- One of two equal bearers that hold a hose box beside and above a robot's forearm.
- Datum: the arm's centre plane, and the top of a machined aluminium pad on the arm. The pad is 44 mm wide and reaches 42 mm to either side of the plane.
- The box's floor is 3 mm sheet. Its underside lies 30 mm above the pad and spans from 13 mm on one side of the plane to 390 on the other.
- Under the front bearer a bought clamp holds a 44 mm hose, centred 215 mm out on the box's side; it has two M6 screws, 62 mm apart.
- Box, hose and valves weigh about 45 kg, centred some 190 mm out, and move with the arm.
- The bearers' middles are 260 mm apart along the arm. The box reaches 470 mm behind the rear one and 315 mm ahead of the front one.
- The box comes off for service; the bearers may stay.
- Two per robot, 600 a year.

The box hangs far to one side, so each bearer is a cantilever from its pad. The box reaches farther back than forward, so the rear bearer takes more than half of the weight. Even all 45 kg on one bearer, 148 mm beyond the pad's edge, give 65 Nm. In a 40 × 30 mm flat bar that is 65,000 / 6,000 = 11 MPa, and under 18 across the outer screw's counterbore, which leaves plenty for the arm's accelerations.

The bar is 6061, sawn to 405 mm. It runs from just past the pad to 360 mm out, nearly under the box's far edge. Its 30 mm height sets the floor's level directly, with no spacers.

Two M8 screws hold it to the pad, 54 mm apart. Their heads are sunk in 15 mm counterbores, so the sheet lies flat over the outer one; the inner one is beside the box. Two M6 threads in the top take the box, which comes off without touching the M8. Two more M6 in the underside take the hose clamp. Only the front bearer uses them, but one drawing then serves both places.

CAD program (OpenSCAD, mm):

```openscad
// Hose rail.

$fn = 96;

PITCH = 1;      // M6
CLEARANCE = 9;  // M8
TAP_DRILL = 5;  // M6
STOCK = 3;
eps = 1;

// Screws of one joint: the points lie on the tapped face, and the heads bear one grip above it.
PIPE_SCREWS_SIZE = 6;
PIPE_SCREWS_LENGTH = 70;
PIPE_SCREWS_GRIP = 59;
PIPE_SCREWS = [[0, -31], [0, 31]];

TRAY_SHEET = 3;

width = 40;
height = 30;
start = 45;
end = -360;

RAIL_SCREWS_GRIP = 21;
RAIL_SCREWS_HEAD = 15;
RAIL_SCREWS = [[0, -26], [0, 28]];

TRAY_SCREWS_SIZE = 6;
TRAY_SCREWS_LENGTH = 12;
TRAY_SCREWS = [[0, -340], [0, -125]];

FEED_LANE = -215;

function depth(length, grip) = ceil(length - grip + 2 * PITCH);

module bored(diameter, low, high, points) {
    for (p = points)
        translate([p[0], p[1], low])
            cylinder(d = diameter, h = high - low);
}

// Blind threads, drilled two pitches deeper than they are tapped.
module tapped(size, depth, points) {
    bored(size, -depth, STOCK, points);
    bored(TAP_DRILL, -depth - 2 * PITCH, STOCK, points);
}

// Clearance holes in the piece that lies on a tapped face, with counterbores.
module cleared(grip, head, points, sunk = 20) {
    bored(CLEARANCE, -eps, grip + eps, points);
    bored(head, grip, grip + sunk, points);
}

difference() {
    translate([-width / 2, end, 0])
        cube([width, start - end, height]);

    cleared(RAIL_SCREWS_GRIP, RAIL_SCREWS_HEAD, RAIL_SCREWS);

    translate([0, 0, height])
        tapped(TRAY_SCREWS_SIZE, depth(TRAY_SCREWS_LENGTH, TRAY_SHEET), TRAY_SCREWS);

    translate([0, FEED_LANE, 0])
        rotate([180, 0, 0])
            tapped(PIPE_SCREWS_SIZE, depth(PIPE_SCREWS_LENGTH, PIPE_SCREWS_GRIP), PIPE_SCREWS);
}
```
